Two steel channel clamps grip each yoke of a three-leg transformer core, one in front and one behind. Their studs stand 685 mm from the core's middle, beyond the yoke's ends. This part must press the clamps on the yoke between the legs.

- Place: 225 mm to each side of the core's middle, on both yokes. An 8 mm rib stiffens each channel there.
- Datum: the yoke's centre. The clamps' flange tips reach 199 mm to front and rear, and their outer faces 125 mm up and down.
- On the upper clamps, lifting eye bolts stand 45 mm further out along the clamp. Their collars are 65 mm across.
- No hole may be made in the core steel.
- A closed metal loop round the yoke could see up to 14.7 V.
- The core vibrates in service, and the joint must not slacken.
- Four per transformer, 400 a year.

Studs beyond the yoke's ends can only bow the clamps, and a bolt through the middle would need a hole in the core. So a band goes round the outside of both clamps.

It is resin-glass tape, wound taut in place and cured. A steel band would close a turn round the yoke's flux, with up to 14.7 V in it.

Its inside is 398 × 250 mm, the outline of the two clamps, and it bears on their flange tips. It lies in line with the ribs, which keep the flanges from folding under the pull. A sharp steel edge can cut taut glass tape, so the band's inside corners have a radius of 3 mm. The clamps' designer is asked to round the outer edges of the flange tips to suit: to 3 mm, over 30 mm of their length under each band, before it is wound.

The tape is 15 mm wide. The edge of an eye bolt's collar is 45 − 32.5 = 12.5 mm from the band's middle, and the M30 eye bolt can shift 1.5 mm in its 33 mm hole. On the upper yoke that leaves 12.5 − 7.5 − 1.5 = 3.5 mm beside the collar for the tape to wander. A 25 mm tape would touch the collar before any shift. The collar could then sit on the tape and not flat on the clamp, which would bend the eye bolt in a lift.

The tape is built up to 5 mm, so the top and bottom runs together give 2 × 15 × 5 = 150 mm² to hold the clamps, as much as a 25 mm tape would at 3 mm.

The part in OpenSCAD (millimetres):

```openscad
// Yoke band. Resin-glass tape, wound taut and cured round both clamps over a rib.
// It presses them on the yoke between the legs, where the studs would only bow them.

$fn = 96;

PACKETS = [[220, 76], [200, 120], [170, 160], [130, 190], [80, 216]];  // strip width and stack
STRAP_T = 5;
LINER_T = 1;
CLAMP_H = 250;
CLAMP_FLANGE = 85;
CLAMP_EDGE_R = 3;  // of the flange tips, under the band
YOKE_BAND_W = 15;  // clears the collars of the eye bolts
YOKE_BAND_T = 5;
CORE_STACK = PACKETS[len(PACKETS) - 1][1];
CLAMP_Y = CORE_STACK / 2 + LINER_T + STRAP_T;

module eye() {
    offset(r = CLAMP_EDGE_R)
        square([2 * (CLAMP_Y + CLAMP_FLANGE - CLAMP_EDGE_R), CLAMP_H - 2 * CLAMP_EDGE_R], center = true);
}

rotate([90, 0, 90])
    linear_extrude(height = YOKE_BAND_W, center = true)
        difference() {
            offset(r = YOKE_BAND_T) eye();
            eye();
        }
```
